Cups leave a robot's work cell through a round hole in the worktop, on a lift that goes down into a pickup well. While the customer reaches into the well, this part must keep the hole closed from below. Datum: the hole's centre, at the worktop's underside; x right, y away from the customer, z up.

- Hole: 116 mm across, in 2 mm steel.
- The well's walls end at z = -8 mm; its rear wall lies at y = 125 mm. The part passes over them.
- A slide behind the well moves it 130 mm to the right, after which the hole must be quite free.
- The slide's mounting face is at y = 173 mm and looks backward. It takes four M3 screws round x = -52, z = -81 mm with the part shut, 20 mm apart across and 25 mm in height.
- It must still cover the hole after 7 mm of travel. The slide pushes with up to 65 N, and hands may push up from below.
- Wet, food nearby. 400 a year.

Only 8 mm is free between well and worktop, so this is a flat blade: 3 mm of 304, cut by laser, running 1.5 mm under the worktop. A hand that pushes up bends it against the worktop, which then takes the load, so the blade needs no guide rails to gather dirt.

It is 140 mm square over the hole and overlaps it by 12 mm, more than the 7 asked. Moved 130 mm, its edge stands 2 mm clear of the hole.

Toward the rear it narrows to a 36 mm tongue, which crosses the well's wall and is folded down onto the slide. The tongue is the weak point. A 65 N push at the hole's centre twists it with 65 × 173 mm = 11 N m, about 104 MPa of shear, close to where 304 yields. A jam at the hole's front edge has a lever of 231 mm: 15 N m and 139 MPa, above the 120 or so at which soft 304 yields in shear. As drawn, the tongue would stay twisted. Before it is made, the sheet must change to 304 cold-rolled to a yield of at least 350 MPa, which is about 200 in shear. The tongue still needs a test before release.

The model, in CadQuery:

```python
"""Shutter. A blade just under the worktop, which backs it against a hand's push.

Drawn shut. The hole's centre, at the worktop's underside, lies at x = 0, y = 125, z = 1126.
"""

import cadquery as cq

WAIST_Z = 1126
CLEARANCE = {3: 3.4, 4: 4.5, 5: 5.5, 6: 6.6, 8: 9, 10: 11}
WELL_DEPTH = 250
LIFT_Y = 125
SHUTTER_W = 140
SHUTTER_AXIS_Z = 1045
SHUTTER_GAP = 1.5
SPINE_T = 3
RAIL_H = 16
CARRIAGE_HOLES = (25, 20)
BLOCK_W = 36
BLOCK_T = 29

SHUTTER_CARRIAGE = (BLOCK_W - SHUTTER_W) / 2
SHUTTER_AXIS_Y = WELL_DEPTH + SPINE_T  # behind the well
BLOCK_FACE = RAIL_H + BLOCK_T

back, top, half = SHUTTER_AXIS_Y + BLOCK_FACE + SPINE_T, WAIST_Z - SHUTTER_GAP, SHUTTER_W / 2
front, rear, heel = LIFT_Y - half, LIFT_Y + half, BLOCK_W - half
low = SHUTTER_AXIS_Z - BLOCK_W / 2

blade = (
    cq.Workplane("XY", origin=(0, 0, top))
    .polyline([(-half, front), (half, front), (half, rear), (heel, rear + 40), (heel, rear + 80), (-half, rear + 80)])
    .close()
    .extrude(-SPINE_T)
    .edges("|Z and (<Y or >X)")
    .fillet(8)
    .edges(cq.selectors.NearestToPointSelector((heel, rear + 40, top - SPINE_T / 2)))
    .fillet(20)
)

# Bent sheet, with an inner radius of SPINE_T
bracket = (
    cq.Workplane("YZ", origin=(-half, 0, 0))
    .moveTo(back, low)
    .vLineTo(top - 2 * SPINE_T)
    .tangentArcPoint((-2 * SPINE_T, 2 * SPINE_T))
    .hLineTo(rear + 80)
    .vLine(-SPINE_T)
    .hLineTo(back - 2 * SPINE_T)
    .tangentArcPoint((SPINE_T, -SPINE_T))
    .vLineTo(low)
    .close()
    .extrude(BLOCK_W)
)

holes = (
    cq.Workplane("XZ", origin=(SHUTTER_CARRIAGE, back - SPINE_T, SHUTTER_AXIS_Z))
    .rarray(CARRIAGE_HOLES[1], CARRIAGE_HOLES[0], 2, 2)
    .circle(CLEARANCE[3] / 2)
    .extrude(-SPINE_T)
)

result = blade.union(bracket).cut(holes)
```
